Floor, nose and front wall of a small sand rover; two a year. Millimetres: x aft, y right, z up from the ground.
- Side plates lie on y ±64. Outline (x, z): 79, 85; 79, 204; -63, 204; -63, 159; -74, 159; -74, 126.5; -32.5, 85. M3 screws: -57.5, 196.5; -68.5, 131; -52.5 and -62, 149.5.
- Two 17 mm hexagon bars drop in crosswise at x ±23, z 105.5.
- Rear frame, underside z 87.5, x 73: M3 from below at y ±40, 3.2 mm locating holes at y ±28.
- Tray, underside z 130, x -55: M3 at y ±45, locating holes at y ±20.
- Deck, underside z 204: M3 at -57.5, ±60; 3 mm dowels at -58.5, ±35.5.
- Drum on the nose: M3 from inside at y -42 and 28, z 142.8; 69 N, 59 mm ahead. Its neck has two openings toward the nose, centred on z 142.8: y -33 to -0.8, 25.1 high, and y 1 to 20.5, 27 high. The servo in the first ends at x -76.9.
- Camera plug, 12.5 x 6.5, hangs at -74, -25, from z 203 to 184. Felt, 17 x 21 x 3, is glued on the hood's roof and hugs it.
- Five 2.4 mm leads enter; sand doesn't.

Many neighbours meet at odd heights and only two are needed a year, so I print floor, nose and front wall as one PETG piece. It stands on its floor. The lower front and the hood's underside rise at 45° and need no support; the hood's roof does, and so do the flat undersides of the nose's two pads, which stand out 2.8 mm.

Walls are 2.5 mm. The nose is 8 mm, because the drum pulls on it with 69 N x 59 mm = 4.1 N m. Two low pads stand on its front.

Each bar lies in two open saddles with V floors, 0.1 mm wider than the hexagon on each side, so it drops in from above. Blocks at the corners give the inserts their 6 mm of depth.

Pegs on floor and shelf place frame and tray. One dowel gets a round hole and the other a slot, so an error in their spacing doesn't jam them in the hull.

The hood encloses the camera's plug, with a deeper chute below it for the lead's bend. Leads pass 12 mm grommet holes, and the felt closes the plug's 11 x 15 mm hole in the roof.

CAD program (FreeCAD, mm):

```python
"""Hull. Floor, nose and front wall in one print; the hood takes the camera's plug."""

import math
import FreeCAD as App
import Part
from FreeCAD import Vector

CLEAR = {2: 2.4, 2.5: 2.9, 3: 3.4, 4: 4.5, 5: 5.5}  # clearance holes
INSERT_LENGTH = {2: 3, 2.5: 4, 3: 4}  # heat-set inserts, d + 1 across
INSERT_ROOM = 2  # the hole goes on past the insert
LEAD_IN = 0.5
SLIP = 0.2  # between printed pieces
PEG, PEG_HEIGHT = 3, 2.5  # printed pegs place each body piece before its screws go in
SHORT_SLOT = 0.6
SHEET, WALL = 3, 2.5
HALF_WIDTH = 67
INNER = HALF_WIDTH - SHEET
BELLY_Z, DECK_Z = 85, 207
RIM_Z, FLOOR_Z = DECK_Z - SHEET, BELLY_Z + WALL
NOSE_X, FRONT_X, REAR_X = -74, -63, 79
CHIN_Z, LEDGE_Z = 126.5, 159
NOSE_WALL = 8  # carries the drum
KEEL_X = NOSE_X + CHIN_Z - BELLY_Z  # the nose is cut away at 45 degrees
HOOD_X, HOOD_Z, HOOD_LIP, HOOD_WIDTH = -87, 203, 7, 96
CHUTE_DROP, CHUTE_WIDTH = 7, 20  # deepens the hood under the camera's plug, for the bend of its lead
PLUG_HOLE = (11, 15)
SHELF_X, SHELF_Z = -50, 130  # carries the tray
BLOCK, BLOCK_DEPTH = 12, 9  # corner blocks that take the inserts
FRAME_THICK = 12
TOP_SCREW_Z = 196.5
HULL_SCREWS = [(-57.5, TOP_SCREW_Z), (-68.5, 131)]
DECK_SCREW_X, DECK_SCREW_Y = -57.5, 60
DOWEL, DOWEL_AT, DOWEL_DEPTH, DOWEL_BOSS = (3, 12), (-58.5, 35.5), 5, (8, 7)  # from the turret through the deck into the hull
FLOOR_SCREW_Y, FLOOR_PEG_Y = 40, 28
SADDLE_Y, SADDLE_WALL, SADDLE_RISE = (54, 60), 3, 4  # carry the cross bars
GROMMET_HOLE = 12
GROMMET_SEAT = 17
GROMMET_X = (-45, 50)
GROMMET_Y = 44
CAMERA = (124, 29, 26)
CAMERA_AT, CAMERA_TILT = (-62.5, 0, 229), 10
CAMERA_PORT = 25
FLANGE_THICK = 4.5
CUP_BACK = 1.5
SERVO_TAIL = 35.1
SERVO_WIDTH = 24.7
SERVO_HEIGHT = 32
SERVO_LEAD_Z = 6
HORN_THICK = 3
HORN_GAP = 0.5
HORN_TOP = SERVO_HEIGHT + HORN_GAP + HORN_THICK
HORN_LIP = 1
PIVOT_X, ARM_LENGTH, ARM_ANGLE = 23, 102, 33
STUB_HEX = 17
WHEEL_D = 100
AXLE_Z = WHEEL_D / 2
PIVOT_Z = AXLE_Z + ARM_LENGTH * math.sin(math.radians(ARM_ANGLE))
SHOCK_TOP = (75, 149.5)
BRACKET_HOLES = (52.5, 62)
DRUM_X, DRUM_Y, DRUM_Z = -133, -7, 133
MODULE = 0.8
PINION_TEETH = 30
SPINDLE_TEETH = 28
MESH_ANGLE = 25
GEAR_CENTRES = MODULE * (PINION_TEETH + SPINDLE_TEETH) / 2
MESH = (GEAR_CENTRES * math.cos(math.radians(MESH_ANGLE)), GEAR_CENTRES * math.sin(math.radians(MESH_ANGLE)))
DRUM_SERVO_Y = -26
NECK_Y = (-30, 30)
NECK_SCREW_Y = 35
GEAR_ROOM_Y, GEAR_ROOM_HALF = (DRUM_SERVO_Y + HORN_TOP - HORN_LIP - 0.5, NECK_Y[1] - WALL), 13.5
TRAY_FIX = (-55, 45)
TRAY_PEG_Y = 20
SIDES = (-1, 1)
UP = (0, 0, 1)
DOWN = (0, 0, -1)
AFT = (1, 0, 0)


def sin(degrees):
    return math.sin(math.radians(degrees))


def cos(degrees):
    return math.cos(math.radians(degrees))


def facing(point, way):
    """A place at point, that looks along way."""
    return Vector(*point), Vector(*way).normalize()


def raised(places, height):
    return [(point + way * height, way) for point, way in places]


def sink(places, d, depth):
    """A flat-bottomed hole under each place."""
    return [Part.makeCylinder(d / 2, depth, point, way * -1) for point, way in places]


def hole_and_slot(places, d, depth, longer):
    """For a pair of places: a round hole under the first, and under the second a slot that points at it."""
    near, far = places
    point, way = far
    along = (point - near[0]).normalize()
    side = way.cross(along) * (d / 2)
    tip = along * (d / 2)
    a, b = point - along * (longer / 2), point + along * (longer / 2)
    slot = Part.Wire([
        Part.LineSegment(a - side, b - side).toShape(),
        Part.Arc(b - side, b + tip, b + side).toShape(),
        Part.LineSegment(b + side, a + side).toShape(),
        Part.Arc(a + side, a - tip, a - side).toShape(),
    ])
    return sink([near], d, depth) + [Part.Face(slot).extrude(way * -depth)]


def insert_holes(places, d):
    return sink(places, d + 1, INSERT_LENGTH[d] + INSERT_ROOM)


def pegs(places, d=PEG):
    """A peg with a lead-in, standing on each place."""
    shapes = []
    for point, way in places:
        shank = Part.makeCylinder(d / 2, PEG_HEIGHT - LEAD_IN, point, way)
        tip = Part.makeCone(d / 2, d / 2 - LEAD_IN, LEAD_IN, point + way * (PEG_HEIGHT - LEAD_IN), way)
        shapes.append(shank.fuse(tip))
    return shapes


def across(points, ys):
    """An outline in x and z, extruded between two values of y."""
    corners = [Vector(x, min(ys), z) for x, z in points]
    return Part.Face(Part.makePolygon(corners + corners[:1])).extrude(Vector(0, abs(ys[1] - ys[0]), 0))


def on_sides(points, y):
    return [facing((x, s * y, z), (0, s, 0)) for x, z in points for s in SIDES]


HULL_SIDE = on_sides(HULL_SCREWS, INNER)
HULL_BRACKET = on_sides([(-x, SHOCK_TOP[1]) for x in BRACKET_HOLES], INNER)
HULL_DECK = [facing((DECK_SCREW_X, s * DECK_SCREW_Y, RIM_Z), UP) for s in SIDES]
HULL_TRAY = [facing((TRAY_FIX[0], s * TRAY_FIX[1], SHELF_Z), UP) for s in SIDES]
FRAME_FLOOR = [facing((REAR_X - FRAME_THICK / 2, s * FLOOR_SCREW_Y, FLOOR_Z), DOWN) for s in SIDES]
FRAME_PEGS = [facing((REAR_X - FRAME_THICK / 2, s * FLOOR_PEG_Y, FLOOR_Z), UP) for s in SIDES]
TRAY_PEGS = [facing((TRAY_FIX[0], s * TRAY_PEG_Y, SHELF_Z), UP) for s in SIDES]
HULL_INSERTS = HULL_SIDE + HULL_BRACKET + HULL_DECK + HULL_TRAY
CAMERA_BACK = Vector(-cos(CAMERA_TILT), 0, -sin(CAMERA_TILT))
CAMERA_UP = Vector(-sin(CAMERA_TILT), 0, cos(CAMERA_TILT))
CAMERA_SOCKET = (Vector(*CAMERA_AT) + Vector(0, -CAMERA_PORT, 0) - CAMERA_UP * (CAMERA[1] / 2)
                 + CAMERA_BACK * (FLANGE_THICK + CUP_BACK + CAMERA[2] / 2 - 3))
PLUG_AT = CAMERA_SOCKET - CAMERA_UP * ((CAMERA_SOCKET.z - HOOD_Z) / cos(CAMERA_TILT))  # where it enters the hood
GROMMETS = [facing((GROMMET_X[1], s * GROMMET_Y, BELLY_Z), DOWN) for s in SIDES]
GROMMETS += [facing((GROMMET_X[0], s * GROMMET_Y, BELLY_Z + KEEL_X - GROMMET_X[0]), (-1, 0, -1)) for s in SIDES]
NECK_FIXINGS = [facing((NOSE_X, DRUM_Y + s * NECK_SCREW_Y, DRUM_Z + MESH[1]), AFT) for s in SIDES]
DRUM_GROMMET = facing((NOSE_X + NOSE_WALL, DRUM_Y + DRUM_SERVO_Y + SERVO_LEAD_Z, DRUM_Z + MESH[1]), AFT)
DRUM_SERVO_X = DRUM_X + MESH[0]
SIDE_OUTLINE = [(REAR_X, BELLY_Z), (REAR_X, RIM_Z), (FRONT_X, RIM_Z), (FRONT_X, LEDGE_Z), (NOSE_X, LEDGE_Z), (NOSE_X, CHIN_Z), (KEEL_X, BELLY_Z)]

slant = WALL * math.tan(math.radians(22.5))
nose, front = NOSE_X + NOSE_WALL, FRONT_X + WALL
hood_foot = HOOD_Z - HOOD_LIP - (FRONT_X - HOOD_X)
hoods = [(0, 0, HOOD_WIDTH / 2), (CHUTE_DROP, PLUG_AT.y, CHUTE_WIDTH / 2)]
seat = STUB_HEX / 2 + SLIP / 2

hull = across(SIDE_OUTLINE, (-INNER, INNER))
hull = hull.cut(across([
    (REAR_X, FLOOR_Z), (REAR_X, RIM_Z), (front, RIM_Z), (front, LEDGE_Z - slant), (nose, LEDGE_Z - slant - (front - nose)), (nose, SHELF_Z),
    (SHELF_X, SHELF_Z), (SHELF_X, SHELF_Z - 8), (SHELF_X - 8, FLOOR_Z + KEEL_X + slant - SHELF_X + 8), (KEEL_X + slant, FLOOR_Z)], (-INNER, INNER)))

hull = hull.fuse([
    across([(FRONT_X, hood_foot - drop), (FRONT_X, HOOD_Z), (HOOD_X, HOOD_Z), (HOOD_X, HOOD_Z - HOOD_LIP - drop)], (y - half, y + half))
    for drop, y, half in hoods]).removeSplitter()
rooms = [
    across([(front, hood_foot + slant - drop), (front, HOOD_Z - WALL), (HOOD_X + WALL, HOOD_Z - WALL), (HOOD_X + WALL, HOOD_Z - HOOD_LIP + slant - drop)],
           (y - half + WALL, y + half - WALL))
    for drop, y, half in hoods]
rooms.append(Part.makeBox(PLUG_HOLE[0], PLUG_HOLE[1], WALL, PLUG_AT - Vector(PLUG_HOLE[0] / 2, PLUG_HOLE[1] / 2, WALL)))
hull = hull.cut(rooms).removeSplitter()

added = []
# The drum's neck is placed by these two pads, one of which also backs its servo's tail
pad_x = (DRUM_SERVO_X + SERVO_TAIL + SLIP / 2, NOSE_X)
for y0, y1, half in ((DRUM_SERVO_Y + SERVO_HEIGHT / 2, DRUM_SERVO_Y + SERVO_HEIGHT, SERVO_WIDTH / 2), (GEAR_ROOM_Y[0] + SLIP, GEAR_ROOM_Y[1] - SLIP, GEAR_ROOM_HALF - SLIP)):
    pad = Part.makeBox(pad_x[1] - pad_x[0], y1 - y0, 2 * half, Vector(pad_x[0], DRUM_Y + y0, DRUM_Z + MESH[1] - half))
    added.append(pad.makeChamfer(LEAD_IN, [e for e in pad.Edges if abs(e.CenterOfMass.x - pad_x[0]) < 0.01]))
for s in SIDES:
    ys, x = (s * (INNER - BLOCK_DEPTH), s * INNER), FRONT_X + BLOCK
    added.append(across([(front, RIM_Z), (x, RIM_Z), (x, TOP_SCREW_Z - 5), (front, TOP_SCREW_Z - 5 - (x - front))], ys))
    added.append(across([(nose, SHELF_Z), (FRONT_X, SHELF_Z), (FRONT_X, SHELF_Z + 4), (5 - BRACKET_HOLES[0], SHOCK_TOP[1] - 3),
                         (5 - BRACKET_HOLES[0], LEDGE_Z - slant), (nose, LEDGE_Z - slant)], ys))
    x = DOWEL_AT[0] + DOWEL_BOSS[0] / 2
    added.append(across([(FRONT_X, hood_foot), (FRONT_X, RIM_Z), (x, RIM_Z), (x, RIM_Z - 8), (front, hood_foot)],
                        [s * DOWEL_AT[1] + t * DOWEL_BOSS[1] / 2 for t in SIDES]))
    for end in SIDES:
        x, top = end * PIVOT_X, PIVOT_Z + SADDLE_RISE
        flank = [(seat + SADDLE_WALL, FLOOR_Z), (seat + SADDLE_WALL, top),
                 (seat + LEAD_IN, top), (seat, top - LEAD_IN), (seat, PIVOT_Z - seat * math.tan(math.radians(30)))]
        added.append(across([(x - dx, z) for dx, z in flank] + [(x, PIVOT_Z - seat / cos(30))] + [(x + dx, z) for dx, z in flank[::-1]],
                            [s * y for y in SADDLE_Y]))
added += pegs(FRAME_PEGS + TRAY_PEGS)
hull = hull.fuse(added).removeSplitter()

sockets = [facing((DOWEL_AT[0], s * DOWEL_AT[1], RIM_Z), UP) for s in SIDES]
hull = hull.cut(hole_and_slot(sockets, DOWEL[0] + SLIP / 2, DOWEL_DEPTH, SHORT_SLOT)).removeSplitter()
hull = hull.makeChamfer(LEAD_IN, [
    e for e in hull.Edges
    if abs(e.CenterOfMass.z - RIM_Z) < 0.01 and any((e.CenterOfMass - point).Length < DOWEL[0] for point, way in sockets)])

holes = insert_holes(HULL_INSERTS, 3)
holes += hole_and_slot(raised(FRAME_FLOOR, WALL), CLEAR[3], WALL, SHORT_SLOT)
holes += sink(raised(NECK_FIXINGS, NOSE_WALL), CLEAR[3], NOSE_WALL)
holes += sink(GROMMETS + [DRUM_GROMMET], GROMMET_HOLE, WALL)
holes += sink(raised([DRUM_GROMMET], -WALL), GROMMET_SEAT, NOSE_WALL - WALL)
hull = hull.cut(holes).removeSplitter()

result = hull
Part.show(result)
```
